Tools on a robot arm bolt to this last piece, which also houses a small circuit board. The tool face, height zero, follows ISO 9409-1-50-4-M6: a 31.5 mm H7 centring bore, four M6 on a 50 mm circle and a 6 mm H7 pin hole, here at 180°. Above, the last joint's rim rests at 48 mm; its 74.9 mm spigot reaches 9.5 mm down and has six radial M3 threads at 43 mm, which a rubber band 87 mm across covers from 38 mm up. A socket and a button, both M8 x 1 with 9 mm of thread, sit at 20 mm height at 115° and 235°. The board is 56 mm across, on two M3 screws 44 mm apart. A light ring, 80.1 mm inside and 4 mm high, must show all round. Tools weigh 5 kg and the joint gives up to 45 N m. Twenty a year.

The tool face and the joint's seat must share one axis, so the piece is turned from 6061 as a cup, and the cross holes follow.

The floor is 12 mm thick. That gives the M6 threads two diameters of aluminium, and 6 mm remain under the 6 mm deep centring bore. The pin's hole lies within a 0.02 mm zone from that bore, so that tools can be exchanged without being taught again.

Inside, a 66 mm room takes the board, with 5 mm to spare to the wall and 3 mm to the ends of the socket and the button, which reach 2 mm into the room. The wall is 7 mm there, enough for seven turns of the socket's and the button's fine thread.

Outside, the 80 mm body steps out to 86 mm at a height of 34 mm. The light ring slides on from the tool's side and stops under this step, and a 2.5 mm hole brings its lead in. Above, an 83 mm collar with a 75 mm bore takes the spigot. Six countersunk holes keep the screw heads under the band.

The part in OpenSCAD (millimetres):

```openscad
// Tool flange.

$fn = 96;

PITCH = 0.5;      // M3
CLEARANCE = 3.4;  // M3
SINK = 2.24;  // ISO 10642: head diameter over thread diameter
SUNK = 0.3;   // countersunk heads lie this far under the face
LEAD = 0.5;   // lead-in chamfer
TOOL_LENGTH = 100;
RUN_GAP = 0.5;     // between a housing and its output flange
FLANGE_RIM = 2.5;  // the rim that the next link stops on

port_d = 86;
end = -49;
collar = 83;
collar_len = 10;
spigot = 75;
screw = 3;
screws = 6;
face = end - RUN_GAP;
mouth = face - FLANGE_RIM;  // where the next link begins

TOOL_D = 80;
TOOL_FLOOR = 12;
TOOL_ROOM = 66;
// ISO 9409-1-50-4-M6; the dowel hole is H7, and the tool brings its pin
TOOL_PCD = 50;
TOOL_PILOT = 31.5;
TOOL_DOWEL = 6;
TOOL_PORT = 8;  // M8 x 1, for the socket to IEC 61076-2-104 and for the button
TOOL_HEIGHT = TOOL_LENGTH + mouth;
LIGHT_RING = [30, 4];  // height and width of the ring
TOOL_PORT_Z = 20;      // height of button and socket
TOOL_BOARD_PCD = 44;
LIGHT_LEAD = 315;

eps = 0.5;

// A through hole along +z. Tapped holes stand at the thread's diameter.
module bore(d, depth) {
    translate([0, 0, -eps]) cylinder(d = d, h = depth + eps);
}

// A blind hole along +z, with the drill's tip.
module blind_bore(d, depth) {
    rotate_extrude()
        polygon([[0, -eps], [d / 2, -eps], [d / 2, depth], [0, depth + 0.3 * d]]);
}

module blind_tapped(d, depth, pitch) {
    bore(d, depth);
    blind_bore(d - pitch, depth + 3 * pitch);
}

module sunk(size, depth) {
    d = CLEARANCE;
    sink = round(10 * (SINK * size + 2 * SUNK)) / 10;
    rotate_extrude()
        polygon([[0, -eps], [sink / 2 + eps, -eps], [d / 2, (sink - d) / 2],
                 [d / 2, depth], [0, depth]]);
}

// Places a hole on a diameter, pointing at the axis.
module inward(d, angle, z) {
    rotate([0, 0, angle]) translate([d / 2, 0, z]) rotate([0, -90, 0]) children();
}

module collar_holes() {
    for (k = [0 : screws - 1])
        inward(collar, 360 * (k + 0.5) / screws, TOOL_HEIGHT - collar_len / 2)
            sunk(screw, (collar - spigot) / 2 + 1);
}

module tool_flange_section() {
    top = TOOL_HEIGHT;
    lip = top - collar_len;
    ring_top = LIGHT_RING[0] + LIGHT_RING[1];
    polygon([
        [0, 6], [TOOL_PILOT / 2, 6],
        [TOOL_PILOT / 2, LEAD], [TOOL_PILOT / 2 + LEAD, 0],
        [TOOL_D / 2 - 2, 0], [TOOL_D / 2, 2],
        [TOOL_D / 2, ring_top], [port_d / 2, ring_top],
        [port_d / 2, lip], [collar / 2, lip], [collar / 2, top],
        [spigot / 2 + LEAD, top], [spigot / 2, top - LEAD],
        [spigot / 2, lip], [TOOL_ROOM / 2, lip],
        [TOOL_ROOM / 2, TOOL_FLOOR], [0, TOOL_FLOOR]
    ]);
}

TOOL_PORTS = [235, 115];  // angles of drag button and tool socket

module tool_flange_holes() {
    for (a = [45 : 90 : 315])
        rotate([0, 0, a]) translate([TOOL_PCD / 2, 0, 0]) bore(6, TOOL_FLOOR + 0.5);
    translate([-TOOL_PCD / 2, 0, 0]) blind_bore(TOOL_DOWEL, 8);
    for (a = TOOL_PORTS)
        inward(TOOL_D, a, TOOL_PORT_Z) bore(TOOL_PORT, 8);
    collar_holes();
    for (a = [90, 270])
        rotate([0, 0, a]) translate([TOOL_BOARD_PCD / 2, 0, TOOL_FLOOR])
            rotate([180, 0, 0]) blind_tapped(3, 7.5, PITCH);
    inward(TOOL_D, LIGHT_LEAD, LIGHT_RING[0] + LIGHT_RING[1] / 2)
        bore(2.5, (TOOL_D - TOOL_ROOM) / 2 + 0.5);
}

difference() {
    rotate_extrude($fn = 192) tool_flange_section();
    tool_flange_holes();
}
```
